We need a stiffener for the welded steel rocker of a 3000 kg transport robot. It closes the open corner between a rib, the castor pad and the cheek that hangs on the pivot, so that the cheek cannot twist.

From the rocker's centreline, the rib's outer face is at 239 mm and the cheek's inner face at 359.3. From the floor, the pad's top is at 140, the rib reaches up to 250 and the cheek to 194. The seams where rib and cheek meet the pad are 6 mm fillets, already in place. A cross-beam stands 40 mm behind your rear face, so a torch reaches only the front.

In a hard stop the pivot puts 11 kN on the cheek. Volume: 600 a year.

Three of the four edges are set by the neighbours, so the free choices are thickness, the top edge and the corners. It is a flat piece of 15 mm S355, laser-cut and welded in.

The top edge slopes from 240 mm at the rib to 186 at the cheek. The lower corners are cut off by 8 mm, so that they pass the 6 mm fillets instead of riding on them. That leaves 38 mm of edge against the cheek. If all 11 kN went through it in shear, the stress would be 11 000 / (15 x 38) = 19 MPa in the plate. The single 10 mm fillet that holds this edge is weaker, with a throat of 0.7 x 10 = 7 mm: 11 000 / (7 x 38) = 41 MPa. That is still far below the 205 MPa at which S355 yields in shear.

It goes in last, and can be welded only from the front. One 10 mm fillet along each edge therefore replaces a pair of smaller ones. The shape is flat and has no front or back, so the same piece serves both sides of a rocker.

CAD program (build123d, mm):

```python
"""Rocker gusset. From a rib to its cheek, beside the beam: with the castor pad these make a box, which takes the pivot's torque."""

from build123d import *

BODY_W = 800
SKIN = 2
SHELL_PLAY = 1
HEAVY = 15
SNIPE = 8  # a plate's corner is cut off this far where it passes a fillet weld
SKIRT_T = 5
SKIRT_Y = BODY_W / 2 - SKIN - SHELL_PLAY
FLOOR_Y = SKIRT_Y - SKIRT_T
BUSH_WALL = 1.5
SHIM_T, END_PLAY = 1, 0.4  # DIN 988 rings, picked to take up what welding leaves
LUG_Y = FLOOR_Y - HEAVY
CHEEK_Y = LUG_Y - END_PLAY / 2 - SHIM_T - BUSH_WALL - HEAVY  # its inner face
GUSSET_TOP = 240
RIB_Y = 224
BEAM_END = 186
CASTOR_H = 125
PAD_TOP = CASTOR_H + HEAVY
Z = Vector(0, 0, 1)

rib = RIB_Y + HEAVY
with BuildPart() as gusset:
    with BuildSketch():
        Polygon((rib, GUSSET_TOP), (rib, PAD_TOP + SNIPE), (rib + SNIPE, PAD_TOP), (CHEEK_Y - SNIPE, PAD_TOP), (CHEEK_Y, PAD_TOP + SNIPE), (CHEEK_Y, BEAM_END), align=None)
    extrude(amount=HEAVY, dir=Z)

result = gusset.part
```
